A robot's wheel is an open dish on its outer side, and it collects mud and fingers. I want a cover for it that turns with the wheel at up to 100 rpm.

The rim ends in a circular edge 229 mm in diameter. The tip of the shaft lies in the same plane and has an M5 thread on the axis. A 28 mm cap, held by that screw, will press on the cover's middle. In the plane of the rim's edge, the tyre's side begins at a diameter of 242 mm, and it must stay free to flex.

The cover carries no wheel load, only knocks, spray and the pull of the screw. It is the most visible surface of the wheel and should be white. Quantity: 20 a year.

Rim edge and shaft tip lie in one plane, so a flat disc rests on both and needs no forming. It is laser-cut from 1.5 mm 5052-H32, which stands up to road spray, and painted white.

The diameter is 232 mm. That laps the 229 mm rim edge by 1.5 mm all round and leaves 5 mm to the tyre's side.

A single 5.5 mm hole on the axis passes the M5 screw. The cap spreads the clamping force over 28 mm, and the shaft tip backs the sheet round the hole, so tightening doesn't dish it. There are no other holes, and one screw takes the cover off. The cut edges get a small chamfer before painting, since hands touch them.

The model, in CadQuery:

```python
"""Wheel disc."""

import cadquery as cq

CLEAR = {3: 3.4, 4: 4.5, 5: 5.5, 6: 6.6, 8: 9}
DISC_D = 232
DISC_T = 1.5

disc = cq.Workplane("XY").circle(DISC_D / 2).circle(CLEAR[5] / 2).extrude(DISC_T)

result = disc
```
